- 50,000 a year, for a model-car servo; greased, in damp air.
- Job: second shaft of the gear train, stepping the motor down and passing the drive on.
- Datum: underside of its large wheel, z up, in mm.
- It turns freely on a fixed steel pin, Ø1.5, and rests on a Ø3.4 boss whose top is at z=0.4.
- Driven by a brass pinion: 9 teeth, module 0.3, shifted 0.5, tips Ø3.55, 8.85 away, z=−0.4 to 1.8. Ratio 50:9, backlash 0.08.
- Drives a wheel of 43 teeth, module 0.35, tips Ø15.35, 9.25 away, z=1.7 to 3.4. Ratio 43:10, backlash 0.06.
- Another gear on the same pin runs on top of it at z=4.0, at a different speed.
- A fixed wall stands 7.85 from the axis.
- Load at stall: 10 N on the small teeth. Speed: up to 2,900 rpm.

This is the fastest plastic gear and has the finest teeth, so its size must hold in damp air. Acetal hardly swells and slides well on steel. Stress at the roots of the small teeth is estimated at 32 MPa at a stall, against about 65 that acetal stands.

Both toothings are moulded in one piece, through three gates round the hub so that the wheel runs true. The large wheel is 1.2 mm thick and 15.28 mm across, 0.2 mm clear of the wall. It ends 0.5 mm below the next wheel.

A recess in the underside lets the wheel sit 0.4 mm lower than the boss on which it rests, which saves height. The small teeth stop at z = 3.6. A plain collar, 2.75 mm across, goes on to z = 4.0, so the gear above rubs on a smooth ring and not on tooth ends. The bore has 0.04 mm of play on the pin.

CAD program (FreeCAD, mm):

```python
"""First gear."""

import math
import FreeCAD as App
import Part
from FreeCAD import Vector

LEAD_IN = 0.3
PRESSURE_ANGLE = 20
MOTOR_CENTRES = 8.85
BACKLASH_1 = 0.08


def involute(angle):
    return math.tan(angle) - angle


def wheel(pinion, teeth, centres, backlash, tip_d, root_d):
    """The toothing that runs with a pinion at that centre distance; its shift leaves the backlash."""
    module, pinion_teeth, pinion_shift = pinion[:3]
    alpha, mean_teeth = math.radians(PRESSURE_ANGLE), (pinion_teeth + teeth) / 2
    working = math.acos(module * mean_teeth * math.cos(alpha) / centres)
    shifts = mean_teeth * (involute(working) - involute(alpha) - backlash / 2 / centres) / math.tan(alpha)
    return module, teeth, shifts - pinion_shift, tip_d, root_d


MOTOR_PINION = (0.3, 9, 0.5, 3.55, 2.25)
PINION_1 = (0.35, 10, 0.35, 4.4, 2.85)
WHEEL_1 = wheel(MOTOR_PINION, 50, MOTOR_CENTRES, BACKLASH_1, 15.28, 13.9)
GEAR_1_Z, WHEEL_1_FACE, GEAR_1_HUB_Z, THRUST_H = 23.7, 1.2, 24.1, 0.4
GEAR_3_Z = 27.7
PIN_D = 1.5
PIN_PLAY = 0.04
PIN_BOSS_D = 3.4


def polar(r, angle):
    return Vector(r * math.cos(angle), r * math.sin(angle), 0)


def toothing(module, teeth, shift, tip_d, root_d, gap_first=False):
    """Involute spur teeth with fully rounded roots. A tooth lies on +X, or a gap if gap_first."""
    alpha, step = math.radians(PRESSURE_ANGLE), 2 * math.pi / teeth
    base_r = module * teeth / 2 * math.cos(alpha)
    tip_r, root_r = tip_d / 2, root_d / 2

    def half(r):
        """Half the tooth's angle at that radius."""
        at_pitch = (math.pi / 2 + 2 * shift * math.tan(alpha)) / teeth
        return at_pitch + involute(alpha) - involute(math.acos(min(base_r / r, 1)))

    round_r = 0
    for _ in range(20):  # the root's round grows until it touches both flanks
        round_r = min(root_r + round_r, base_r) * (step / 2 - half(root_r + round_r))
    roll = math.sqrt(max((root_r + round_r) ** 2 - base_r ** 2, 0)) - round_r
    foot_r = math.hypot(base_r, roll) if roll > 0 else min(math.sqrt(root_r * (root_r + 2 * round_r)), base_r)
    start_r = max(base_r, foot_r)

    radii = [start_r + (tip_r - start_r) * (k / 4) ** 1.5 for k in range(5)]
    edges = []
    for k in range(teeth):
        mid = step * (k + gap_first / 2)
        flanks = []
        for side in (-1, 1):
            flank = []
            if foot_r < base_r:
                foot = Part.LineSegment(*(polar(r, mid + side * half(r)) for r in (foot_r, base_r)))
                flank.append(foot.toShape())
            curve = Part.BSplineCurve()
            curve.interpolate([polar(r, mid + side * half(r)) for r in radii])
            flank.append(curve.toShape())
            flanks.append(flank)
        edges += flanks[0]
        edges.append(Part.Arc(*(polar(tip_r, mid + side * half(tip_r)) for side in (-1, 0, 1))).toShape())
        edges += flanks[1][::-1]
        edges.append(Part.Arc(polar(foot_r, mid + half(foot_r)), polar(root_r, mid + step / 2),
                              polar(foot_r, mid + step - half(foot_r))).toShape())
    return Part.Face(Part.Wire(edges))


def pin_bore(length):
    """The running bore of a double gear, from z = 0 up, with a lead-in at its lower end."""
    r = (PIN_D + PIN_PLAY) / 2
    points = [(0, 0), (r + 0.15, 0), (r, LEAD_IN), (r, length), (0, length), (0, 0)]
    profile = Part.Face(Part.makePolygon([Vector(x, 0, z) for x, z in points]))
    return profile.revolve(Vector(0, 0, 0), Vector(0, 0, 1), 360)


hub, top = GEAR_1_HUB_Z - GEAR_1_Z, GEAR_3_Z - GEAR_1_Z
gear = toothing(*WHEEL_1, gap_first=True).extrude(Vector(0, 0, WHEEL_1_FACE))
pinion = toothing(*PINION_1, gap_first=True).extrude(Vector(0, 0, top - THRUST_H))
collar = Part.makeCylinder(PINION_1[4] / 2 - 0.05, top)  # the collar on which the gear above (gear 3) runs
gear = gear.fuse(pinion).fuse(collar).removeSplitter()
gear = gear.cut(Part.makeCone(PIN_BOSS_D / 2 + 0.5, PIN_BOSS_D / 2 + 0.25, hub))
gear = gear.cut(pin_bore(top - hub).translated(Vector(0, 0, hub)))

result = gear.removeSplitter()
Part.show(result)
```
